When a spraying drone is packed for the road, each folded arm is pushed sideways into an open clip on the frame. We need the piece between arm and clip.

1. The arm is a carbon tube of 40 mm, which must not be scratched.
2. The clip is rigid, with a bore of 46 mm and a width of 18 mm. It is cut off 9.4 mm past the bore's axis, so its mouth is 42 mm wide and does not hold the tube by itself.
3. The piece stays in the clip when the arm leaves.
4. The arm goes in and out by hand, several times a day.
5. A sideways jolt of 1 g pulls at the clip with about 100 N.
6. Sun, rain and spray residue.
7. 80,000 a year.

The tube clears the clip's mouth by 1 mm a side, so the liner has to do the holding as well as protect the carbon. That calls for rubber. EPDM stands sun and water, and it is moulded as an open ring and glued into the clip.

The ring fills the space between tube and clip: 40 mm inside, 46 mm outside, 18 mm wide. Its two lips run on past the end of the clip and leave an opening of about 36 mm, so the 40 mm tube must push some 2 mm of rubber aside at each lip, going in or out. The lips flare to about 40 mm at the outside, which leads the tube in. Whether the grip exceeds 100 N and still suits a hand depends on the rubber's hardness, and needs a test.

The part in build123d (millimetres):

```python
"""Clip liner."""

from math import acos, radians, sin, tan
from build123d import *

TUBE_D = 40
CLIP_W = 18
LINER_T = 3
ADD, CUT = Mode.ADD, Mode.SUBTRACT
CENTRE = [(0, 0)]


def rect(x0, x1, y0, y1):
    return [(x0, y0), (x1, y0), (x1, y1), (x0, y1)]


def about_x(half):
    return half + [(x, -y, *r) for x, y, *r in half[::-1]]


def corners_of(points):
    """Each corner with the unit ways to its two neighbours."""
    spots = [Vector(p[0], p[1]) for p in points]
    return [(b, (a - b).normalized(), (c - b).normalized()) for a, b, c in zip(spots[-1:] + spots, spots, spots[1:] + spots[:1])]


def inset(points, by):
    """The outline moved inward; corners keep their radii."""
    hand = 1 if sum(a[0] * b[1] - a[1] * b[0] for a, b in zip(points, points[1:] + points[:1])) > 0 else -1
    moved = [b + (u + v) * (hand * by / v.cross(u).Z) for b, u, v in corners_of(points)]
    return [(m.X, m.Y, *p[2:]) for m, p in zip(moved, points)]


def outline(points, r=0):
    """A polygon with corners of radius r, or of a point's third number."""
    turns = []
    for p, (b, u, v) in zip(points, corners_of(points)):
        radius, half = p[2] if len(p) > 2 else r, acos(max(-1, u.dot(v))) / 2
        turns.append((b + u * (radius / tan(half)), b + (u + v).normalized() * (radius / sin(half) - radius), b + v * (radius / tan(half))) if radius else (b,))
    edges = []
    for here, following in zip(turns, turns[1:] + turns[:1]):
        edges += [Edge.make_three_point_arc(*here)] if len(here) > 1 else []
        edges.append(Edge.make_line(here[-1], following[0]))
    return Face(Wire(edges))


def side_between(a, b):
    ruled = Face.make_surface_from_curves(a, b)
    return Face(Wire.make_polygon([a @ 0, a @ 1, b @ 1, b @ 0])) if ruled.is_planar else ruled


def blend(levels, r=0, on=Plane.XY, mode=ADD):
    """A ruled loft through (height, outline) levels."""
    rims = [on.offset(z) * outline(points, r) for z, points in levels]
    sides = [side_between(a, b) for low, high in zip(rims, rims[1:]) for a, b in zip(low.edges(), high.edges())]
    add(Solid(Shell([rims[0], *sides, rims[-1]])), mode=mode)


def pad(points, z0, z1, draft=0, r=0, on=Plane.XY, mode=ADD):
    """An extrusion from z0 to z1 that narrows by its draft."""
    if draft:
        blend([(z0, points), (z1, inset(points, abs(z1 - z0) * tan(radians(draft))))], r, on, mode)
    else:
        extrude(on.offset(z0) * outline(points, r), amount=z1 - z0, dir=on.z_dir, mode=mode)


def pocket(points, z0, z1, draft=0, r=0, on=Plane.XY):
    pad(points, z0, z1, draft, r, on, CUT)


def spun(profile, spots=CENTRE, on=Plane.XY, mode=ADD):
    """A profile of (radius, height) revolved at each spot."""
    solid = revolve(Plane.XZ * outline(profile), Axis.Z, mode=Mode.PRIVATE)
    add([on.location * Pos(x, y) * solid for x, y in spots], mode=mode)


with BuildPart() as liner:
    spun(rect(TUBE_D / 2, TUBE_D / 2 + LINER_T, -CLIP_W / 2, CLIP_W / 2))
    pocket(about_x([(30, 34), (8, 17.2)]), -CLIP_W, CLIP_W)  # lips with a lead-in

result = liner.part
```
